A gas union closes two steel tube ends on a replaceable seal. Design that seal; its axis and mid-plane are the datum.

- On each side a steel bead presses on it: 7.85 mm circle, 0.8 mm section radius, 0.4 mm proud of a flat face 11.4 mm across. The steel yields at 450 MPa and must not be marked.
- Each bead sinks about 0.075 mm, under 8 kN.
- The seal lies loose in a 12.9 mm bore, in which each tube end can sit 0.125 mm off the axis. The bead's crest must stay at least 0.5 mm from any edge.
- The tube ends have a 4.57 mm passage, which should stay open.
- Gloved fingers lift it out sideways through a 4 mm gap; it is used once.
- Dry nitrogen, argon, hydrogen, silane and chlorine, or vacuum; 359 bar; bake at 200 °C.
- 50,000 a year for first fitting.

The seal has to take the dent and spare the steel, so it is a flat ring of annealed nickel alloy 200, which also suits the dry gases. Flat faces let it go in either way up.

At this volume it is pierced and blanked from bright annealed strip 0.71 mm thick. The ring is 3.2 mm wide, over four thicknesses, so it blanks without trouble. Two dents of 0.075 mm leave 0.56 mm of metal between them.

The outside is 11.94 mm. That drops easily into the bore and stands 0.27 mm beyond the steel faces, an edge for the fingers. The play lets the ring sit 0.48 mm off the axis, or 0.6 mm from a bead that is offset the other way. With a 5.59 mm hole, the crest then still lies 0.52 mm from the edge. In that worst position the ring overhangs the passage by about 0.1 mm, which I accept.

The part in CadQuery (millimetres):

```python
"""Gasket."""

import cadquery as cq

GASKET_D, GASKET_HOLE_D, GASKET_T = 11.94, 5.59, 0.71

# Flat as made; the dents that the beads leave are not drawn
gasket = (
    cq.Workplane("XY")
    .circle(GASKET_D / 2)
    .circle(GASKET_HOLE_D / 2)
    .extrude(GASKET_T / 2, both=True)
)

result = gasket
```
